At the back of a servo motor, one piece closes the body, carries the rear bearing and supports the encoder and its cover, all sealed against oil mist; 10,000 are needed a year. The body's end is a 130 mm square with its corners notched to 42 mm from both centre lines, with a 7 mm radius in each notch; the notches stay open for the motor's mounting screws. Taking the joint with the body as zero and rearward as positive, it centres in a 118 mm bore up to 6 mm deep, holds a 47 mm bearing ring from -10 to 4 with 1.5 mm behind it for a wave washer, and lets the shaft through, 20 mm thick up to 7 and 9 mm beyond, while winding pins and pegs, more than 52 mm from the axis, come as near as -11. Four M5 tie screws at 58 and 34 mm from the axis, repeated by quarter turns, end 6.5 mm behind the joint and pull on it; its rear takes a cover with a 72 mm bore and four M4 screws on a 92 mm circle at 45°, and encoder feet with three M3 screws on a 55 mm circle at 30, 150 and 270°, and the bearing load is 460 N radial.

Bosses, hub and two spigots in one piece suit die casting in A380, with 0.5 mm left on the seats for turning. The shield is 10 mm thick at its rim, so each tie screw finds 6.5 mm of thread.

The bearing hub is 56 mm outside and reaches forward to -11, well inside the ring of winding pins. Its seat runs back to 5.5, which gives the wave washer its 1.5 mm and lets the bearing slide as the shaft warms. A 4 mm web joins hub and rim.

Both spigots are 0.04 mm smaller than their bores and carry a groove 2.7 mm wide and 1.5 mm deep for a 2 mm O-ring. The M4 and M3 threads are blind and run into bosses on the inner side, so no screw opens a path into the motor. Pockets from the rear thin the rim between its outer wall, the spigot and the tie screws, and keep the casting's walls even.

CAD program (CadQuery, mm):

```python
"""Rear shield. Z runs rearward along the motor's axis from its front flange face, so the joint with the body lies at Z = 101."""

import math
import cadquery as cq

STOCK = 0.5  # left on die castings for machining
FRAME = 130
FRAME_CORNER_D = 166
TIE_AT = (58, 34)
HOUSING_END = 101
SHIELD_END = 111
NOTCH, NOTCH_R = 42, 7
REAR_BORE = 118
COVER_BORE = 72
SPIGOT_H = 6
SPIGOT_PLAY = 0.04
GLAND_DEPTH = 1.5
GLAND_FROM = 1.5
GLAND_W = 2.7
LEAD_IN = 0.5
RIM_WALL = 2
POCKET_R = 1
REAR_BEARING, REAR_BEARING_AT = (20, 47, 14), 91  # 6204
WAVE_GAP, REAR_HUB_D, REAR_HUB_FROM, REAR_WALL = 1.5, 56, 90, 4
COVER_SCREW_CIRCLE = 92
STUB_HOLE, ENCODER_SEAT_D, ENCODER_SCREW_CIRCLE = 30, 65, 55
PITCH = {3: 0.5, 4: 0.7, 5: 0.8, 6: 1}


def polar(r, angle):
    return r * math.cos(math.radians(angle)), r * math.sin(math.radians(angle))


def spun(point, angle):
    x, y = point
    c, s = polar(1, angle)
    return x * c - y * s, x * s + y * c


def turn(profile):
    """Revolves (r, z) about Z."""
    return cq.Workplane("XZ").polyline(profile).close().revolve(360, (0, 0, 0), (0, 1, 0))


def pegs(d, places, z, length, draft):
    """Round drafted bosses or holes, down from z at each place."""
    tip = d / 2 - length * math.tan(math.radians(draft))
    peg = cq.Solid.makeCone(d / 2, tip, length, cq.Vector(0, 0, 0), cq.Vector(0, 0, -1))
    return cq.Workplane("XY", origin=(0, 0, z)).pushPoints(places).eachpoint(lambda loc: peg.moved(loc), True)


def drill_depth(d, depth):
    return depth + 3 * PITCH[d]


def tapped(d, places, z, depth):
    """Blind threads down from z, with the tap drill's hole and point beyond them."""
    core, deep = (d - PITCH[d]) / 2, drill_depth(d, depth)
    hole = turn([(0, 0), (d / 2, 0), (d / 2, -depth), (core, -depth), (core, -deep), (0, -deep - 0.6 * core)]).val()
    return cq.Workplane("XY", origin=(0, 0, z)).pushPoints(places).eachpoint(lambda loc: hole.moved(loc), True)


QUARTERS = (0, 90, 180, 270)
TIES = [spun(TIE_AT, a) for a in QUARTERS]
COVER_SCREWS = [polar(COVER_SCREW_CIRCLE / 2, 45 + a) for a in QUARTERS]
ENCODER_SCREW_ANGLES = (30, 150, 270)
ENCODER_SCREWS = [polar(ENCODER_SCREW_CIRCLE / 2, a) for a in ENCODER_SCREW_ANGLES]
REAR_BEARING_END = REAR_BEARING_AT + REAR_BEARING[2]
REAR_FLOOR = REAR_BEARING_END + WAVE_GAP


def spigot(bore, root, way):
    """(r, z) along a spigot from its root to its tip, and the corners of its O-ring groove."""
    r = (bore - SPIGOT_PLAY) / 2
    skin = [(r, root), (r, root + way * (SPIGOT_H - LEAD_IN)), (r - LEAD_IN, root + way * SPIGOT_H)]
    z0, z1 = root + way * GLAND_FROM, root + way * (GLAND_FROM + GLAND_W)
    return skin, [(bore / 2 - GLAND_DEPTH, z0), (bore, z0), (bore, z1), (bore / 2 - GLAND_DEPTH, z1)]


def cross_outline(z, inset=0.0):
    half, notch = FRAME / 2 - inset, NOTCH - inset
    quarter = [(half, notch), (notch, notch), (notch, half)]
    points = [cq.Vector(*spun(p, a), 0) for a in QUARTERS for p in quarter]
    face = cq.Face.makeFromWires(cq.Wire.makePolygon(points, close=True))
    face = face.fillet2D(0.8, [v for v in face.Vertices() if v.Center().Length > half])
    face = face.fillet2D(NOTCH_R + inset, [v for v in face.Vertices() if v.Center().Length < half])
    return face.translate(cq.Vector(0, 0, z))


def rim_pockets(inner, boss_d, top, depth, draft=2.5):
    """Pocket round a shield's rim, between its outer wall, its spigot and its bosses"""
    bosses = [
        cq.Face.makeFromWires(cq.Wire.makeCircle(boss_d / 2, cq.Vector(x, y, top), cq.Vector(0, 0, 1)))
        for x, y in TIES
    ]
    mouth = max(cross_outline(top, RIM_WALL).cut(*bosses).Faces(), key=lambda f: f.Area())
    rim = mouth.outerWire().offset2D(-POCKET_R)[0].offset2D(POCKET_R)[0]
    r, low = inner / 2, top - depth
    core = turn([(0, top), (r, top), (r + depth * math.tan(math.radians(draft)), low), (0, low)])
    return (
        cq.Workplane("XY", origin=(0, 0, top))
        .add(rim)
        .toPending()
        .extrude(-depth, taper=draft)
        .cut(core)
        .edges("<Z")
        .fillet(0.6)
    )


def rear_shield_casting():
    face, back, floor = HOUSING_END - STOCK, SHIELD_END + STOCK, SHIELD_END - REAR_WALL
    inner_rim, outer_rim = face - SPIGOT_H, back + SPIGOT_H
    seat, hub, big, small = REAR_BEARING[1] / 2, REAR_HUB_D / 2, REAR_BORE / 2, COVER_BORE / 2
    flange = cq.Solid.makeLoft([cross_outline(face).outerWire(), cross_outline(back, 0.3).outerWire()], True)
    middle = (
        turn([(STUB_HOLE / 2 - 0.4, REAR_FLOOR - STOCK), (seat - 0.75, REAR_FLOOR - STOCK), (seat - 0.25, REAR_HUB_FROM - STOCK), (hub - 0.5, REAR_HUB_FROM - STOCK),
              (hub, floor), (big - 4.3, floor), (big - 3.7, inner_rim), (big + 0.4, inner_rim), (big + 0.6, face), (big + 0.6, back), (small + 0.6, back),
              (small + 0.4, outer_rim), (ENCODER_SEAT_D / 2 - 0.3, outer_rim), (ENCODER_SEAT_D / 2 - 0.7, back), (STUB_HOLE / 2 - 0.7, back)])
        .edges("%CIRCLE")
        .filter(lambda e: abs(e.Center().z - floor) < 0.01)
        .fillet(1.5)
    )
    return (
        cq.Workplane(obj=flange)
        .cut(cq.Workplane("XY", origin=(0, 0, face)).circle(big - 2).extrude(back - face))
        .union(middle)
        .union(pegs(8.5, COVER_SCREWS, floor + 1, 10, 2))
        .union(pegs(7, ENCODER_SCREWS, floor + 1, 9, 2))
        .cut(pegs(3.8, TIES, back, back - face, 2.5))
        .cut(rim_pockets(REAR_BORE - 3, 13, back, 6))
    )


REAR_SPIGOT, REAR_GLAND = spigot(REAR_BORE, HOUSING_END, -1)
COVER_SPIGOT, COVER_GLAND = spigot(COVER_BORE, SHIELD_END, 1)
REAR_SEAT_CUT = [(REAR_BEARING[1] / 2 + LEAD_IN, REAR_HUB_FROM), (REAR_BEARING[1] / 2, REAR_HUB_FROM + LEAD_IN), (REAR_BEARING[1] / 2, REAR_FLOOR),
                 (STUB_HOLE / 2, REAR_FLOOR), (STUB_HOLE / 2, SHIELD_END + 1)]
ENCODER_SEAT_CUT = [(ENCODER_SEAT_D / 2, SHIELD_END + SPIGOT_H), (ENCODER_SEAT_D / 2, SHIELD_END), (STUB_HOLE / 2 + LEAD_IN, SHIELD_END), (STUB_HOLE / 2, SHIELD_END - LEAD_IN)]
COVER_TAP_DEPTH, ENCODER_TAP_DEPTH = 7.5, 8.5

far = FRAME_CORNER_D
front_cut = turn([(far, HOUSING_END), *REAR_SPIGOT, (REAR_HUB_D / 2 + 5, HOUSING_END - SPIGOT_H), (REAR_HUB_D / 2 + 5, REAR_HUB_FROM), *REAR_SEAT_CUT, (0, SHIELD_END + 1),
                  (0, REAR_HUB_FROM - 2), (far, REAR_HUB_FROM - 2)])
back_cut = turn([(far, SHIELD_END), *COVER_SPIGOT, *ENCODER_SEAT_CUT, (0, SHIELD_END - LEAD_IN), (0, SHIELD_END + 8), (far, SHIELD_END + 8)])
tie_holes = cq.Workplane("XY", origin=(0, 0, HOUSING_END)).pushPoints(TIES).circle(5 / 2).extrude(SHIELD_END - HOUSING_END)

result = (
    rear_shield_casting()
    .cut(front_cut)
    .cut(back_cut)
    .cut(turn(REAR_GLAND))
    .cut(turn(COVER_GLAND))
    .cut(tie_holes)
    .cut(tapped(4, COVER_SCREWS, SHIELD_END, COVER_TAP_DEPTH))
    .cut(tapped(3, ENCODER_SCREWS, SHIELD_END, ENCODER_TAP_DEPTH))
)
```
